In a three-stage gearmotor, this part takes the drive from a 14-tooth spur pinion and turns the second shaft 54/14 times slower, at 46.5 rpm. The pinion has module 1, a 20° pressure angle and a profile shift of +0.3. It runs 34 mm away, and its teeth cover all the width available.

Measure from the shoulder that stops the part on its shaft. The seat is 15.03 mm across, for a press fit, and nothing else holds the part against the shoulder. A 5 x 5 x 12 key with round ends lies from 5 to 17 mm and stands 2 mm out of the shaft. A ball bearing 30 mm across starts at 18 mm. From 14 mm on, the housing leaves only a 16 mm radius free. A parallel shaft 46 mm across turns 52.5 mm away.

The torque is 15.8 N m, either way, for 10,000 hours in grease. Yearly need: 6,000.

At module 1, 34 mm centres hold 68 teeth, so this gear has 54. A shift of -0.3 balances the pinion's +0.3 and keeps the centres standard.

The tooth force is 15.8 / 0.027 = 585 N. Over 13 mm of face, with a Lewis factor of about 0.4, the root sees some 110 MPa. Flank pressure decides instead, at an estimated 900 MPa, so I use 16MnCr5, turned from bar, hobbed and case-hardened, with the bore ground afterwards to 15.00 mm. That leaves 0.03 mm of press on the seat, which keeps the gear against its shoulder.

The teeth stop at 13 mm, 1 mm before the housing closes in. A hub 26 mm across goes on to 16.5 mm. It covers the whole 7 mm straight length of the key, where 15.8 / 0.0075 = 2,107 N on 7 x 2 mm gives 150 MPa. It ends 1.5 mm short of the bearing, because at that diameter it would rub the standing outer ring.

The tips are 55.4 mm across and pass the neighbouring shaft with 1.8 mm to spare. The disc is solid, which saves a forging die.

CAD program (CadQuery, mm):

```python
"""Second gear. The shaft's shoulder stops it at z = -3; the brief's lengths run from there toward -z."""

from math import acos, cos, degrees, radians, sin, tan
import cadquery as cq

BREAK = 0.5
EDGE = 0.3
SMALL_KEY = (5, 5, 12, 3, 2.3)
SECOND_GEAR = (1, 54, -0.3, -16, -3)
PRESSURE_ANGLE, BACKLASH = 20, 0.06
HUB_D = 28
SECOND_SEAT = 15
LAY_LOW = -21
FACE = 49


def slope(angle):
    return tan(radians(angle))


def polar(r, angle):
    return r * cos(radians(angle)), r * sin(radians(angle))


def tip_d(gear):
    return gear[0] * (gear[1] + 2 + 2 * gear[2])


def tooth_gaps(gear):
    """The involute gaps of a spur gear, with a tooth on +x."""
    module, teeth, shift, z0, z1 = gear
    base, tip = module * teeth / 2 * cos(radians(PRESSURE_ANGLE)), tip_d(gear) / 2
    root = tip - 2.25 * module

    def half_gap(r):
        roll = acos(min(base / r, 1))
        thick = (2 * shift * slope(PRESSURE_ANGLE) - BACKLASH / module) / teeth + slope(PRESSURE_ANGLE) - radians(PRESSURE_ANGLE)
        return 90 / teeth - degrees(thick - tan(roll) + roll)

    flank = [polar(r, half_gap(r)) for r in (root + module * h for h in (0.3, 0.7, 1.2, 1.8, 2.4))]
    foot = polar(root, half_gap(root + 0.3 * module) - degrees(0.2 * module / root))
    other_flank = [(x, -y) for x, y in flank]
    gap = (
        cq.Workplane("XY", origin=(0, 0, z0))
        .moveTo(tip + module, 0)
        .lineTo(*flank[-1])
        .spline(flank[-2::-1], includeCurrent=True)
        .lineTo(*foot)
        .lineTo(foot[0], -foot[1])
        .lineTo(*other_flank[0])
        .spline(other_flank[1:], includeCurrent=True)
        .close()
        .extrude(z1 - z0)
        .val()
    )
    return cq.Workplane("XY").polarArray(0, 180 / teeth, 360, teeth).eachpoint(lambda loc: gap.moved(loc))


def keyway(width, to):
    return cq.Workplane("XY").box(to, width, 2 * FACE, centered=(False, True, True))


bottom, shoulder, top = LAY_LOW + 1.5, SECOND_GEAR[3], SECOND_GEAR[4]
hub = (HUB_D - 2) / 2
tip = tip_d(SECOND_GEAR) / 2
bore = SECOND_SEAT / 2
key = SMALL_KEY

# Hub and rim, with the outer corners and the bore's mouths broken
outline = [
    (hub - EDGE, bottom),
    (hub, bottom + EDGE),
    (hub, shoulder),
    (tip - EDGE, shoulder),
    (tip, shoulder + EDGE),
    (tip, top - EDGE),
    (tip - EDGE, top),
    (bore + BREAK, top),
    (bore, top - BREAK),
    (bore, bottom + BREAK),
    (bore + BREAK, bottom),
]

gear = (
    cq.Workplane("XZ")
    .polyline(outline)
    .close()
    .revolve(360, (0, 0, 0), (0, 1, 0))
    .cut(keyway(key[0], bore + key[4]))
    .cut(tooth_gaps(SECOND_GEAR))
)

result = gear
```
